- Carries 35 A inside one breaker pole, from the jaws that grip a busbar to the trip coil. Its own loss should stay under 0.3 W.
- The three poles take their current from different busbars, and one part must suit them all. Lengths below run from the first busbar's centre.
- Jaws: joined to the rear face at 0, 40 or 80 mm. Their foot is 14 mm broad and reaches 7.3 mm to either side of the busbar's centre; a backing spring's foot reaches 14 mm inward.
- Trip coil: its 2.5 mm round wire is welded across the front face at -8.5 mm, over a length of 8 mm.
- Room in the case: from -19 to 88.5 mm lengthwise, 14.1 mm between the ledges that hold both edges, and 1.2 mm between the ribs behind and the partition in front.
- Closed plastic case.
- 300,000 a year.

Since the jaws may sit at any of three places, I use a plain straight strip with no holes or steps. Every pole gets the same piece, and only the place of the joint changes.

The strip is 105.3 mm long, from -17 to 88.3 mm. That covers the coil's joint at one end and the jaws of the third busbar at the other, with 0.2 mm left before the end stop. Its 14 mm width gives the jaws' foot full support and fits between the ledges. At 1 mm thick it drops into the 1.2 mm slot.

ETP copper keeps the loss low. The section is 14 mm², so 35 A makes 2.5 A/mm². In the pole with the longest way, 88.5 mm, the resistance is 0.0000175 x 88.5 / 14 = 0.11 milliohm, or 0.14 W at 35 A.

It is cut off from strip in a die and tumbled to take off the burrs.

The part in OpenSCAD (millimetres):

```openscad
// Feeder bar.

$fn = 96;

POLE = 27;
STRIP_Z = [6.5, POLE - 6.5];
FEEDER_PATH = [[-17, 20.5], [88.3, 20.5]];
FEEDER_THICK = 1;

translate([FEEDER_PATH[0].x, FEEDER_PATH[0].y - FEEDER_THICK / 2, STRIP_Z[0]])
    cube([FEEDER_PATH[1].x - FEEDER_PATH[0].x, FEEDER_THICK, STRIP_Z[1] - STRIP_Z[0]]);
```
